Half of a track adjuster: a ram that stays put while grease drives its cylinder forward along it. Datum is the plane from which the ram starts; 40 mm in front of it is the cylinder's mouth in the normal position.

The cylinder has a 40 mm bore, 150 deep, with a U-cup and wiper that run on your ram. It moves 40 mm toward the datum and 25 mm away. Behind, 70 mm from the datum, is a fixed 10 mm plate with a D-shaped pocket, 37 mm across, its flat 14.5 mm from the axis on the outward side. You can't see the pocket when fitting. The grease valve, M16 × 1.5 with a 24 mm sealing washer, must face outward, 16 mm behind the datum, opposite an access hole.

Thrust reaches 50 kN, and the grease 40 MPa. Mud settles on the ram. 400 a year, please.

The seal runs on this part, so its surface matters most. The ram is turned from C45, ground, and hard chromed 25 µm thick to 39.95 mm against mud and rust. It is 140 mm long: 75 mm stays in the cylinder at full reach, and 10 mm of bore is left at the other end. A tapered tip, 5 mm long, leads it through the seal.

Behind it a 56 mm head, 70 long, fills the distance to the plate. A milled flat 23 mm from the axis is 32 mm wide, enough for the valve's washer. An 18 mm duct joins the valve to the ram's end; the grease in it takes its share of the thrust, so the 996 mm² of steel left round it carries (50,000 − 40 × 254) / 996 = 40 MPa lengthwise. The grease also puts 40 × (39.9² + 18²) / (39.9² − 18²) = 60 MPa of tension round the duct. As the steel there is squeezed by 40 MPa in the other directions, this counts as 60 + 40 = 100 MPa. C45 yields at about 300 MPa, so the wall is thick enough.

The 36 mm spigot tapers to 20 over its last 14 mm, so it finds the pocket blind. One flat, 14 mm from the axis on the valve's side, lets it in only the right way round.

The model, in CadQuery:

```python
"""Grease piston. The tapered spigot finds its pocket from up to 4 mm off the axis; its one flat lies on the valve's side."""

from math import radians, tan
import cadquery as cq

IDLER_X = -940
ADJUST_BACK = 40
COVER_X = -347
VALVE_X = COVER_X + 20
HEAVY_T = 15
RUN = 0.05
YOKE_TAIL = 247
YOKE_PLATE_X, YOKE_PLATE_T = IDLER_X + YOKE_TAIL, 25
SPRING_L = 260
SPRING_X = YOKE_PLATE_X + YOKE_PLATE_T
BARREL_COLLAR_L = 10
CYLINDER_X = SPRING_X + SPRING_L + HEAVY_T + BARREL_COLLAR_L
RAM_D = 40
RAM_L = 140
CHROME = 0.025
RAM_LEAD, RAM_LEAD_L = 2, 5
PISTON_X = CYLINDER_X + ADJUST_BACK
PISTON_HEAD_D, PISTON_HEAD_L, PISTON_FLAT = 56, 70, 23
SPIGOT_D, SPIGOT_FLAT, SPIGOT_L, SPIGOT_TIP_D, SPIGOT_TAPER = 36, 14, 28, 20, 14
GREASE_DUCT_D = 18
VALVE_AT = VALVE_X - PISTON_X
VALVE_D = 16
VALVE_TAP = 22


def half_section(points):
    """An (r, z) outline, revolved about z."""
    return cq.Workplane("XZ").polyline(points).close().revolve(360, (0, 0), (0, 1))


def drilled(diameter, mouth, depth, way=1):
    """A blind hole along z, with a 140 degree point; it runs against way."""
    floor, r = mouth - way * depth, diameter / 2
    return half_section([(0, mouth), (r, mouth), (r, floor), (0, floor - way * r * tan(radians(20)))])


ram, end = RAM_D - RUN - 2 * CHROME, PISTON_HEAD_L + SPIGOT_L
head, rim = PISTON_HEAD_D / 2, 1

body = half_section([
    (0, -RAM_L), (ram / 2 - RAM_LEAD, -RAM_L), (ram / 2, RAM_LEAD_L - RAM_L), (ram / 2, 0),
    (head - rim, 0), (head, rim), (head, PISTON_HEAD_L - rim), (head - rim, PISTON_HEAD_L),
    (SPIGOT_D / 2, PISTON_HEAD_L), (SPIGOT_D / 2, end - SPIGOT_TAPER), (SPIGOT_TIP_D / 2, end), (0, end),
])
duct = drilled(GREASE_DUCT_D, -RAM_L, RAM_L + VALVE_AT + VALVE_D / 2, -1)
spigot_flat = (
    cq.Workplane("XY", origin=(SPIGOT_FLAT, 0, PISTON_HEAD_L))
    .box(SPIGOT_D, SPIGOT_D, SPIGOT_L, centered=(False, True, False))
)
valve_plane = cq.Workplane("YZ", origin=(PISTON_FLAT, 0, VALVE_AT))
valve_seat = valve_plane.rect(PISTON_HEAD_D, 28).extrude(10)
valve_hole = valve_plane.circle(VALVE_D / 2).extrude(-VALVE_TAP)

result = body.cut(duct).cut(spigot_flat).cut(valve_seat).cut(valve_hole)
```
